Between the maintenance door of a steel substation house and the wall panel beside it stands a post, on the door's lock side, that joins the wall and gives the door's seal a seat. Measured from the edge of the door opening and from the wall's outer face, the panel begins 165 mm away with a flange 40 mm deep, while the leaf closes flush, 3 mm from the edge, its folded rim ending 30 mm in and pressing a foam strip 15 mm wide and 12 mm thick down to 8 mm. The post fills the 2224 mm from floor to header, faces driving rain, dust and storms of 35 m/s, has to help the room reach IP54, and is needed 200 times a year.

One folded section can be post, panel edge and seal seat together, which saves a separate stop and a seam where rain could enter. I cut it from 2 mm DC01 and fold it on a press brake; at 200 a year, roll-forming tools would not pay. It is welded in and painted with the house.

- **Face:** 165 mm wide, flush with panel and door.
- **Door side:** the sheet turns in and then 25 mm out into the opening. The front of this stop lies 38 mm behind the wall's face: 30 mm of leaf plus 8 mm of squeezed seal. Its width takes the whole 15 mm strip.
- **Panel side:** a flange 40 mm deep lies against the panel's own, so the two can be welded along their edges. A 20 mm lip turned back behind the face stiffens it.

The bends have an inside radius of 5 mm. The length is the full 2224 mm, so the header rests on the post's end.

CAD program (OpenSCAD, mm):

```openscad
// End jamb, seen from outside. X runs to the right from the middle of its face, so the door opening's edge lies at X = 82.5;
// Y runs inward from the wall's outer face, Z up from half the post's height.

$fn = 96;

WIDTH = 2200;
CHANNEL_H = 126;
FLOOR_T = 4;
FLOOR = CHANNEL_H + FLOOR_T;
SKIN = 2;
WALL = 40;
LIP = 20;
POST_BEND = 5;
HEAD = 2354;
STOP_W = 25;
POST_END = 165;
END_BAY = [-50, WIDTH / 2 - POST_END];
END_PANEL = [POST_END - WIDTH / 2, -215];
PANEL_H = HEAD - FLOOR;

function unit(v) = v / norm(v);
function reversed(list) = [for (i = [len(list) - 1 : -1 : 0]) list[i]];

// Points of the arc that rounds corner p, between its neighbours a and b.
function rounded(a, p, b, r) =
    let (
        u = unit(a - p),
        v = unit(b - p),
        sweep = atan2(cross(-u, v), -(u * v)),
        centre = p + (u + v) * r / abs(cross(u, v)),
        start = atan2(-u[1], -u[0]) - 90 * sign(sweep),
        steps = ceil($fn * abs(sweep) / 360)
    )
    [for (j = [0 : steps])
        let (angle = start + sweep * j / steps)
        centre + r * [cos(angle), sin(angle)]];

// A polygon; each point is [x, y, corner radius], with 0 for a sharp corner.
module outline(points) {
    n = len(points);
    flat = [for (p = points) [p[0], p[1]]];
    polygon([
        for (i = [0 : n - 1])
            each points[i][2] > 0
                ? rounded(flat[(i + n - 1) % n], flat[i], flat[(i + 1) % n], points[i][2])
                : [flat[i]]
    ]);
}

// Section of folded sheet. The metal lies left of the points; bends have the inside radius r.
module folded(points, t, r) {
    n = len(points);
    ways = [for (i = [0 : n - 2]) unit(points[i + 1] - points[i])];
    before = [for (i = [0 : n - 1]) ways[max(i - 1, 0)]];
    after = [for (i = [0 : n - 1]) ways[min(i, n - 2)]];
    turns = [for (i = [0 : n - 1]) cross(before[i], after[i])];

    near = [for (i = [0 : n - 1])
        [points[i][0], points[i][1],
         turns[i] == 0 ? 0 : turns[i] > 0 ? r + t : r]];
    far = [for (i = [0 : n - 1])
        let (
            way = before[i] + after[i],
            q = points[i] + [-way[1], way[0]] * t / (1 + before[i] * after[i])
        )
        [q[0], q[1], turns[i] == 0 ? 0 : turns[i] > 0 ? r : r + t]];

    outline(concat(near, reversed(far)));
}

// A post's edge, as [outward, inward] from its face: a stop for a door's seal, or a lip beside a panel.
function edge_fold(door) = door
    ? [[0, 0], [0, WALL - SKIN], [STOP_W, WALL - SKIN]]
    : [[0, 0], [0, WALL], [-LIP, WALL]];

width = END_BAY[0] - END_PANEL[1];
door_left = false;
door_right = true;

section = concat(
    reversed([for (e = edge_fold(door_left)) [-width / 2 - e[0], e[1]]]),
    [for (e = edge_fold(door_right)) [width / 2 + e[0], e[1]]]
);

linear_extrude(height = PANEL_H, center = true)
    folded(section, SKIN, POST_BEND);
```
